At each end of a four-wheeled robot, this part joins two upright bearing plates, so that the wheels' loads cross from side to side in metal. Taking the middle of its underside as datum, with y across the robot, it lies on a floor held by M6 screws from below at x = ±20, y = ±40 mm; the plates are 72 mm wide along x and stand from y = ±63.5 to ±78.5, their lower edges at z = 0.5, with M5 threads in both side edges at y = ±71, z = 16 and 54. Two 57 mm motors lie along y at z = 35, bumper screws with 13 mm heads are driven along x at y = ±35, z = 73.5, and the hull's walls are at y = ±80; a bump puts 400 N upward on each wheel, at y = ±204, and 100 are made a year.

The plates need holding on both edges, so a channel that fits their 72 mm width is the natural form: 3 mm aluminium sheet, laser-cut with two bends, 156 mm long.

The floor ends at y = ±63, since the plates reach down almost to the underside. Beyond it the walls go on as ears, from z = 9 to 69, with 5.5 mm holes for the plates' screws. Between the ears the walls drop to 45 mm. At full height they would foul the bumper screws' heads, which reach down to z = 67; the motors' leads pass there too. Four 8.7 mm holes take M6 press nuts, so the floor's screws need no spanner inside.

The weakest section is the neck beside each ear, where only 36 mm of each wall is left. There 400 N x 140.5 mm = 56 N m, over 1,296 mm³, gives 43 MPa.

The part in CadQuery (millimetres):

```python
"""Cradle. A channel across the end bay; its walls are low between their ears, for the motors' leads and the bumper's screws."""

import cadquery as cq

AXLE_Z = 100
TUB_Z0 = 58
TUB_WALL = 4
SEAT_Y = 84
TUB_CLEAR = 1.5
FLOOR_Z = TUB_Z0 + TUB_WALL
FRAME_T = 3
FRAME_Z = FLOOR_Z + FRAME_T
SHEET_T, SHEET_R = 3, 4  # cradles
CHEEK_W = 72
CHEEK_H = 69
CHEEK_T = 15
CHEEK_SCREW_Z = 19
CRADLE_FLOOR_Y, CRADLE_NECK_Y, CRADLE_EAR_Y, CRADLE_EAR_Z, CRADLE_WALL_Z, CRADLE_SHOULDER_Z = 63, 64, 78, 74, 110, 134
CRADLE_BOLTS = (40, 80)
CHEEK_FACE = SEAT_Y - TUB_WALL - TUB_CLEAR
CHEEK_MID = CHEEK_FACE - CHEEK_T / 2
CLEAR = {2: 2.4, 3: 3.4, 4: 4.5, 5: 5.5, 6: 6.6, 8: 9}
CLINCH = {5: (6.4, 8.7, 2), 6: (8.7, 11, 4)}  # shank, body, height


def grid(dx, dy, x=0, y=0):
    return [(x + i * dx / 2, y + j * dy / 2) for i in (1, -1) for j in (1, -1)]


CHEEK_SCREWS = grid(2 * CHEEK_MID, 2 * CHEEK_SCREW_Z, 0, AXLE_Z - FRAME_Z)  # y, z on the cradle's walls

top = CRADLE_SHOULDER_Z - FRAME_Z
ear_z = CRADLE_EAR_Z - FRAME_Z

inside = (
    cq.Workplane("XY", origin=(0, 0, SHEET_T))
    .box(CHEEK_W, 2 * CRADLE_EAR_Y, top, centered=(True, True, False))
    .edges("|Y and <Z")
    .fillet(SHEET_R)
)
floor_ends = (
    cq.Workplane("YZ")
    .pushPoints([(CRADLE_FLOOR_Y + 10, ear_z / 2), (-CRADLE_FLOOR_Y - 10, ear_z / 2)])
    .rect(20, ear_z)
    .extrude(CHEEK_W, both=True)
)
neck = (
    cq.Workplane("YZ")
    .center(0, CRADLE_WALL_Z - FRAME_Z + CHEEK_H / 2)
    .rect(2 * CRADLE_NECK_Y, CHEEK_H)
    .extrude(CHEEK_W, both=True)
)
screws = cq.Workplane("YZ").pushPoints(CHEEK_SCREWS).circle(CLEAR[5] / 2).extrude(CHEEK_W, both=True)
bolts = cq.Workplane("XY").pushPoints(grid(*CRADLE_BOLTS)).circle(CLINCH[6][0] / 2).extrude(2 * SHEET_T, both=True)

cradle = (
    cq.Workplane("XY")
    .box(CHEEK_W + 2 * SHEET_T, 2 * CRADLE_EAR_Y, top, centered=(True, True, False))
    .edges("|Y and <Z")
    .fillet(SHEET_R + SHEET_T)
    .cut(inside)
    .cut(floor_ends)
    .cut(neck)
    .cut(screws)
    .cut(bolts)
)

result = cradle
```
